Each running wheel of a cutting gantry turns on two 6205 bearings, and their inner rings must be held apart on a fixed axle of 24.98 mm. The wheel's shoulders keep the outer rings 30 mm apart, and between them its bore is 46 mm wide. The inner rings measure 33.6 mm across. Bolts at the axle's ends may squeeze the stack with up to 30 kN. This spacing part stands still while the wheel turns round it; 120 are needed a year.

The length is the critical size: 30 mm, the same as between the wheel's shoulders. Any shorter, and the end bolts would drive the inner rings together and load the balls sideways.

A plain sleeve turned from S235 bar does the job. Its outside of 32 mm stays within the 33.6 mm inner rings, so it can't rub on seals or outer rings, and it leaves 7 mm all round inside the wheel. The 25.2 mm bore slides freely over the axle.

Both ends are chamfered, 0.5 mm inside and 0.3 outside, so that no burr holds a ring off. That leaves 235 mm² of end face, and 30 kN presses on it with 128 MPa, within what mild steel bears. Facing both ends on the lathe keeps them parallel.

The part in FreeCAD (millimetres):

```python
"""Wheel spacer."""

import FreeCAD as App
import Part
from FreeCAD import Vector


def turn(outside, inside):
    """Revolves (radius, z) corners about z."""
    corners = [Vector(r, 0, z) for r, z in outside + inside[::-1]]
    half = Part.Face(Part.makePolygon(corners + corners[:1]))
    return half.revolve(Vector(0, 0, 0), Vector(0, 0, 1), 360)


SPACER_PROFILE = [(15.7, -15), (16, -14.7), (16, 14.7), (15.7, 15)], [(13.1, -15), (12.6, -14.5), (12.6, 14.5), (13.1, 15)]

spacer = turn(*SPACER_PROFILE)

result = spacer
Part.show(result)
```
